The floor of a 19-inch patch panel: it carries three circuit boards and 24 cables behind the front plate. x from the centre, y back from the plate's face, z up from its underside, in mm.

- Front plate: rear face y 1.5. Bottom flange, top z 1.5, with six 3.3 holes at 80 pitch, y 11.5. M3 studs at x ±211.2, z 35.
- Boards, centred on x 0 and ±142.5: M3 clinch standoffs (4.2 holes) at x -56.7, -8.1, 40.5 (y 54) and -40.5, 8.1, 56.7 (y 27) from each centre.
- Cables, 6 to 8 across: eight per board at 16.2 pitch. Their clips need 3.3 holes at y 66.5 and hold cable axes near z 17.5. The cables are tied down behind, 50 N in all.
- Cover: slides on from the rear, 435.8 wide inside, roof underside z 40.9; M3 clinch nuts at x ±210, z 30, y 81.
- M4 earth stud: x -71.25, y 83.5.
- Conducts to clips and standoffs; dry rooms.
- Overall depth limit y 115.
- 20,000 a year.

The tray has to locate everything and conduct, so I use 1 mm galvanised steel, left bare. It is blanked in a die and bent, the side walls last.

The walls stand 434 mm apart over their outsides, which leaves 0.9 mm a side inside the cover, and their tops at z 40.9 are its rails. The shelf at the rear is 435 mm wide and keeps the cover's play to 0.4 mm a side. Tabs turned in from the walls meet the plate's studs in 3.8 mm holes and carry the cover's nuts. The rivet holes are slots, 4.3 x 3.3 mm, because bends scatter in depth.

Behind the clips the floor steps up to a shelf at z 14, so a 6 to 8 mm cable lies with its axis at 17 to 18, level with its clip. The shelf would hang on the step's bends alone, so each wall ends in a fork whose lower prong lies 0.1 mm below it and helps to carry the 50 N. Each cable gets a T-shaped finger, 8 mm wide with a 12 mm head that keeps the tie from slipping off. The fingers end at y 102.

CAD program (FreeCAD, mm):

```python
"""Tray."""

import FreeCAD as App
import Part
from FreeCAD import Vector

BANKS, BANK_PITCH = 3, 142.5
PORTS, PORT_PITCH = 8, 16.2
PLATE_T = 1.5
RIVETS, RIVET_PITCH, RIVET_Y = 6, 80, 11.5
RIVET_HOLE = 3.3
STUD_X, STUD_Z = 211.2, 35  # the front plate's clinch studs, which hold the tray's walls
TRAY_W, TRAY_T, TRAY_R = 434, 1, 1
SHELF_W = 435
SHELF_Z = 14
SHELF_END = 91
TRAY_FRONT, STEP_Y, STEP_W, STEP_FOOT_W, SHELF_START = 4, 72, 431, 425, 75
WALL_FOOT_END, FORK_Z, FORK_GAP, FORK_PLAY = 60, 9.5, 1.5, 0.1  # each wall ends in a fork that carries the shelf
TAB_Z, TAB_TOP, FRONT_TAB_W, REAR_TAB_W, TAB_HOLE = 18, 40, 9.4, 12, 3.8
DEPTH, FINGER_W, FINGER_HEAD_W, FINGER_HEAD_L, FINGER_R = 102, 8, 12, 4, 0.8  # tie fingers
RIVET_SLOT = 4.3  # takes up the scatter of the bends
CLINCH_D = 4.2
COVER_T = 0.6
COVER_TOP = 41.5
COVER_REAR = 82
LOCK_X = 210
LOCK_Z = 30
FLARE_H = 0.4
CLAMP_Y = 66.5
EARTH_D = 4
EARTH_Y = 83.5
SCREWS = {54: (0, 3, 6), 27: (1, 4, 7)}  # depth: the ports behind which a screw stands
FLOOR_Z = PLATE_T + TRAY_T
UNDER_SHELF = SHELF_Z - TRAY_T
WALL_TOP, WALL_END = COVER_TOP - COVER_T, COVER_REAR - COVER_T - FLARE_H
X, Y, Z = Vector(1, 0, 0), Vector(0, 1, 0), Vector(0, 0, 1)


def row(count, pitch):
    return [(i - (count - 1) / 2) * pitch for i in range(count)]


BANK_X, PORT_X = row(BANKS, BANK_PITCH), row(PORTS, PORT_PITCH)
CABLE_X, LUG_X = [bank + x for bank in BANK_X for x in PORT_X], row(BANKS - 1, BANK_PITCH)
CLAMP_AT = [(x, CLAMP_Y) for x in CABLE_X]
RIVET_AT = [(x, RIVET_Y) for x in row(RIVETS, RIVET_PITCH)]
STUD_AT = [(side * STUD_X, STUD_Z) for side in (-1, 1)]
LOCK_AT = [(side * LOCK_X, LOCK_Z) for side in (-1, 1)]
EARTH_AT = (LUG_X[0], EARTH_Y)
SCREW_AT = [(PORT_X[i], y) for y, ports in SCREWS.items() for i in ports]
STANDOFF_AT = [(bank + x, y) for bank in BANK_X for x, y in SCREW_AT]


def block(width, y0, y1, z0, z1, x=0):
    """A box centred on x."""
    return Part.makeBox(width, y1 - y0, z1 - z0, Vector(x - width / 2, y0, z0))


def prism(points, direction):
    return Part.Face(Part.makePolygon(points + points[:1])).extrude(direction)


def edges_along(shape, axis):
    return [e for e in shape.Edges if abs(e.tangentAt(e.FirstParameter).dot(axis)) > 0.999]


def line(start, end):
    return Part.LineSegment(start, end).toShape()


def quarter(start, centre, end):
    """The quarter circle from start to end."""
    middle = centre + (start - centre + end - centre) * 0.5 ** 0.5
    return Part.Arc(start, middle, end).toShape()


wall, bend = (TRAY_W - TRAY_T) / 2, TRAY_T + TRAY_R
front, rear, low = PLATE_T + TRAY_T / 2, WALL_END - TRAY_T / 2, PLATE_T + bend

# step up to the shelf
step_front, step_rear = STEP_Y - TRAY_T / 2, STEP_Y + TRAY_T / 2
p = [
    Vector(-STEP_W / 2, y, z)
    for y, z in (
        (WALL_FOOT_END, PLATE_T),
        (step_rear - bend, PLATE_T),
        (step_rear, low),
        (step_rear, UNDER_SHELF - TRAY_R),
        (step_rear + TRAY_R, UNDER_SHELF),
        (SHELF_START, UNDER_SHELF),
        (SHELF_START, SHELF_Z),
        (step_front + bend, SHELF_Z),
        (step_front, SHELF_Z - bend),
        (step_front, FLOOR_Z + TRAY_R),
        (step_front - TRAY_R, FLOOR_Z),
        (WALL_FOOT_END, FLOOR_Z),
    )
]
foot_centre = Vector(-STEP_W / 2, step_rear - bend, low)
head_centre = Vector(-STEP_W / 2, step_front + bend, SHELF_Z - bend)
profile = Part.Wire([
    line(p[0], p[1]),
    quarter(p[1], foot_centre, p[2]),
    line(p[2], p[3]),
    quarter(p[3], head_centre, p[4]),
    line(p[4], p[5]),
    line(p[5], p[6]),
    line(p[6], p[7]),
    quarter(p[7], head_centre, p[8]),
    line(p[8], p[9]),
    quarter(p[9], foot_centre, p[10]),
    line(p[10], p[11]),
    line(p[11], p[0]),
])
step = Part.Face(profile).extrude(X * STEP_W)
for side in (-1, 1):
    step = step.cut(prism([
        Vector(side * STEP_FOOT_W / 2, 0, 0),
        Vector(side * STEP_W / 2, 0, 0),
        Vector(side * STEP_W / 2, 0, SHELF_Z - bend),
        Vector(side * STEP_FOOT_W / 2, 0, low),
    ], Y * SHELF_START))

# floor and walls
channel = block(TRAY_W, TRAY_FRONT, WALL_FOOT_END, PLATE_T, WALL_TOP)
channel = channel.makeFillet(
    bend, [e for e in edges_along(channel, Y) if e.CenterOfMass.z < SHELF_Z]
)
channel_inside = block(TRAY_W - 2 * TRAY_T, TRAY_FRONT, WALL_FOOT_END, FLOOR_Z, WALL_TOP)
channel_inside = channel_inside.makeFillet(
    TRAY_R, [e for e in edges_along(channel_inside, Y) if e.CenterOfMass.z < SHELF_Z]
)
tray = step.fuse(channel.cut(channel_inside))

# forks
for side in (-1, 1):
    fork_x = side * wall - TRAY_T / 2
    fork = prism([
        Vector(fork_x, WALL_FOOT_END, low),
        Vector(fork_x, WALL_FOOT_END + FORK_Z - low, FORK_Z),
        Vector(fork_x, WALL_END - bend, FORK_Z),
        Vector(fork_x, WALL_END - bend, WALL_TOP),
        Vector(fork_x, WALL_FOOT_END, WALL_TOP),
    ], X * TRAY_T)
    gap_z = UNDER_SHELF - FORK_PLAY
    gap = block(
        2 * TRAY_T, SHELF_START - TRAY_T, 2 * WALL_END - SHELF_START + TRAY_T,
        gap_z, gap_z + FORK_GAP, side * wall,
    )
    gap = gap.makeFillet(TRAY_T / 2, edges_along(gap, X))
    tray = tray.fuse(fork.cut(gap))

# tabs for the front plate and for the cover
tabs = block(TRAY_W, PLATE_T, WALL_END, TAB_Z, TAB_TOP)
tabs = tabs.makeFillet(bend, edges_along(tabs, Z))
tabs_inside = block(
    TRAY_W - 2 * TRAY_T, PLATE_T + TRAY_T, WALL_END - TRAY_T, TAB_Z, TAB_TOP
)
tabs_inside = tabs_inside.makeFillet(TRAY_R, edges_along(tabs_inside, Z))
tabs = tabs.cut(tabs_inside)
for y, tab_w in ((front, FRONT_TAB_W), (rear, REAR_TAB_W)):
    tabs = tabs.cut(block(TRAY_W - 2 * tab_w, y - TRAY_T, y + TRAY_T, TAB_Z, TAB_TOP))
tray = tray.fuse(tabs)
for y, d, places in ((front, TAB_HOLE, STUD_AT), (rear, CLINCH_D, LOCK_AT)):
    for x, z in places:
        tray = tray.cut(Part.makeCylinder(d / 2, 2 * TRAY_T, Vector(x, y - TRAY_T, z), Y))

# shelf and tie fingers
shelf = block(SHELF_W, SHELF_START, SHELF_END, UNDER_SHELF, SHELF_Z)
fingers = [block(FINGER_W, SHELF_END, DEPTH, UNDER_SHELF, SHELF_Z, x) for x in CABLE_X]
heads = [
    block(FINGER_HEAD_W, DEPTH - FINGER_HEAD_L, DEPTH, UNDER_SHELF, SHELF_Z, x)
    for x in CABLE_X
]
shelf = shelf.multiFuse(fingers + heads).removeSplitter()
shelf = shelf.makeFillet(FINGER_R, edges_along(shelf, Z))
tray = tray.fuse(shelf)

holes = []
slot_r, slot_l = RIVET_HOLE / 2, (RIVET_SLOT - RIVET_HOLE) / 2
for x, y in RIVET_AT:
    a, b = Vector(x + slot_r, y + slot_l, 0), Vector(x - slot_r, y + slot_l, 0)
    c, d = Vector(x - slot_r, y - slot_l, 0), Vector(x + slot_r, y - slot_l, 0)
    slot = Part.Wire([
        Part.Arc(a, Vector(x, y + RIVET_SLOT / 2, 0), b).toShape(),
        line(b, c),
        Part.Arc(c, Vector(x, y - RIVET_SLOT / 2, 0), d).toShape(),
        line(d, a),
    ])
    holes.append(Part.Face(slot).extrude(Z * SHELF_Z))
for d, places in ((CLINCH_D, STANDOFF_AT), (RIVET_HOLE, CLAMP_AT), (EARTH_D, [EARTH_AT])):
    holes += [Part.makeCylinder(d / 2, SHELF_Z, Vector(x, y, 0)) for x, y in places]
tray = tray.cut(holes)

result = tray.removeSplitter()
Part.show(result)
```
